Between its two pulleys a rubber track belt needs something to run on. The same part goes above and below the track frame. Distances are from the drive axle forward, and up from the frame's surface.

The frame gives support from 25.5 to 92.5 mm and from 114.5 to 140 mm, with M3 threads on the centre line at 50 and 119.5 mm. Side plates stand 30 mm apart. The tensioner's slider comes back to 144.5 mm.

The belt is 25 mm wide, and its tooth tips pass 1.9 mm above the surface. Along its middle the teeth have a groove 12.5 mm wide and 2.9 mm deep, which you may use. When the robot turns on the spot, the floor drags the belt sideways with up to 24 N. Someone leaning on the robot can put 230 N on one track.

No lubrication, and plenty of wet grit. Yearly need: 160.

Rubber teeth slide here unlubricated, so the strip is HDPE, milled from sheet. It is 114 mm long and 29.8 mm wide, which fits between the plates and bridges the open stretch of the frame.

The teeth run over a floor 1.8 mm high, just under their free path. For the side drag I use the belt's groove. A ridge 11.5 mm wide and 4.5 mm high stands 2.6 mm deep in it, with 0.5 mm of room each side and 0.3 mm above. Lips 3.8 mm high, 26 mm apart, hold the belt's edges as well, so ridge and lip share the drag.

Both ends slope at 45° from a 0.8 mm toe, and the ridge's ends are round, so arriving teeth ride up instead of catching. The M3 heads are countersunk a further 1 mm below the ridge's top, clear of the belt.

The model, in CadQuery:

```python
"""Support strip. The belt's teeth slide on it; the ridge and both lips take the side drag of a turn.
x = 0 is its rear end, 26 mm forward of the drive axle; z = 0 lies on the frame's surface."""

import cadquery as cq

BELT_W = 25
GUIDE_W = 11.5
GUIDE_R = 24
GUIDE_PLAY = 0.5
FRAME_H = 39
PLATE_SCREW_X = 119.5
GROOVE_R = 3.5
BLOCK_X = 114.5
BLOCK_L = 25.5
STRIP_X0, STRIP_W, STRIP_T, STRIP_LIP_H, STRIP_TOE = 26, 29.8, 1.8, 3.8, 0.8
STRIP_SCREW_XS = (50, PLATE_SCREW_X)
STRIP_SINK = 1
STRIP_L = BLOCK_X + BLOCK_L - STRIP_X0
CLEAR = {2: 2.4, 3: 3.4, 4: 4.5, 5: 5.5}
SUNK_HEAD = {2: 4.48, 3: 6.72, 4: 8.96, 5: 11.2}

RIDGE_TOP = GUIDE_R - FRAME_H / 2
STRIP_SEAT = RIDGE_TOP - STRIP_SINK
STRIP_SCREWS = [(x - STRIP_X0, 0) for x in STRIP_SCREW_XS]


def around_ridge(width, z):
    """The space beside the ridge, from z upwards; it runs out at both ends."""
    return (
        cq.Workplane("XY", origin=(STRIP_L / 2, 0, z))
        .rect(STRIP_L + 4 * GROOVE_R, width)
        .slot2D(STRIP_L, GUIDE_W)
        .extrude(RIDGE_TOP)
    )


# side view, with a 45 degree slope above the toe at each end
slope = RIDGE_TOP - STRIP_TOE
strip = (
    cq.Workplane("XZ")
    .polyline([
        (0, 0),
        (STRIP_L, 0),
        (STRIP_L, STRIP_TOE),
        (STRIP_L - slope, RIDGE_TOP),
        (slope, RIDGE_TOP),
        (0, STRIP_TOE),
    ])
    .close()
    .extrude(STRIP_W / 2, both=True)
)

# lips, then the way of the belt's teeth between the ridge and the lips
strip = strip.cut(around_ridge(STRIP_W + 2, STRIP_LIP_H))
strip = strip.cut(around_ridge(BELT_W + 2 * GUIDE_PLAY, STRIP_T))

# screw heads
strip = (
    strip.copyWorkplane(cq.Workplane("XY", origin=(0, 0, RIDGE_TOP)))
    .pushPoints(STRIP_SCREWS)
    .hole(8.5, STRIP_SINK)
)

# screws
strip = (
    strip.copyWorkplane(cq.Workplane("XY", origin=(0, 0, STRIP_SEAT)))
    .pushPoints(STRIP_SCREWS)
    .cskHole(CLEAR[3], SUNK_HEAD[3], 90)
)

result = strip
```
